A small motor in a toy's leg drives the wheel through this worm. Distances run along the motor's shaft from its face, in mm.

- Shaft: 1.5, knurled, reaching to 11. The motor's boss stands out 1.4.
- It meshes with a nylon wheel of module 0.5 and 24 teeth, cut right-handed at 5.2°. The wheel's axis lies 8.75 aside, at 8.5 along the shaft.
- One turn moves the wheel by one tooth.
- 12,000 rpm; 2.2 mN m when stalled; up to 10 N of thrust either way when a child pushes the toy.
- The wheel should not be able to drive it back.
- Room: a greased pocket 7.6 across. Past 10.6 its wall opposite the wheel slopes in: it stands 3.27 from the shaft's axis at 12, and 3.1 at 12.5. Short of 5 the same wall rounds in toward the motor: it stands 3.54 from the axis at 3.7, and 3.15 at 2.93.
- 200,000 a year; quiet running matters.

Acetal on nylon is a quiet pair that slides well with grease, and a moulded worm costs far less than a cut one at 200,000 a year.

The wheel's pitch radius is 6 mm, which leaves 2.75 for the worm. A single right-hand thread with a lead of 1.57 mm then climbs at 5.2°, matching the teeth. It resists being driven back while friction stays above about 0.09. The thread's thickness leaves 0.06 mm of backlash in the mesh.

The body runs from 2 to 12.5 mm, clear of the motor's boss. Its 4.5 turns of thread reach past the mesh on both sides. The tip is 6.45 mm across, inside the 7.6 mm pocket, and the thread runs from 3.7 mm, with 0.32 mm to spare, to 11.2 mm, where the sloping wall leaves it 0.29 mm. Half a turn more at that end would reach 12 mm, where the wall leaves only 0.04 mm. It would rub once the shaft floats 0.13 mm outward, as a motor of this size may. At the motor's end it would be worse: with half a turn more the thread would start at 2.93 mm, where its crest would cut 0.08 mm into the rounded wall at every turn.

The bore is 1.45 mm, so it is pressed 0.05 mm tight on the knurl, with 1.4 mm of wall under the thread. The mould parts along the axis, so the worm need not be unscrewed from it.

The part in CadQuery (millimetres):

```python
"""Wheel worm."""

from math import pi, radians, tan
import cadquery as cq

TIGHT = 0.05
WORM_WHEEL = (0.5, 24, 0)
BACKLASH = 0.1
WORM_R = 2.75
WORM_LEAD = pi * WORM_WHEEL[0]
WORM_SPAN = (2, 12.5)
WORM_BACKLASH = 0.06
MOTOR_030 = (15.5, 12, 18.6, 4.8, 5, 1.5)


def worm(shaft):
    """Along Z from the motor's face; at +X the middle of its thread lies at whole leads."""
    module, (start, end) = WORM_WHEEL[0], WORM_SPAN
    root, tip = WORM_R - 1.25 * module, WORM_R + 0.95 * module
    half = lambda r: (WORM_LEAD + BACKLASH) / 4 - WORM_BACKLASH / 2 - (r - WORM_R) * tan(radians(20))
    first, last = 5, 14  # in half turns; half a turn more at either end would rub on the pocket's wall
    helix = cq.Wire.makeHelix(WORM_LEAD, (last - first) * WORM_LEAD / 2, WORM_R)
    flank = [(root - 0.2, -half(root - 0.2)), (tip, -half(tip)), (tip, half(tip)), (root - 0.2, half(root - 0.2))]
    thread = (
        cq.Workplane("XZ")
        .polyline(flank)
        .close()
        .sweep(helix, isFrenet=True)
        .rotate((0, 0, 0), (0, 0, 1), 180 * first)
        .translate((0, 0, first * WORM_LEAD / 2))
    )
    return (
        cq.Workplane("XY", origin=(0, 0, start))
        .circle(root)
        .extrude(end - start)
        .rotate((0, 0, 0), (0, 0, 1), 90)  # keeps the seam clear of the thread's ends
        .union(thread)
        .cut(cq.Workplane("XY").circle((shaft - TIGHT) / 2).extrude(15))
    )


result = worm(MOTOR_030[5])
```
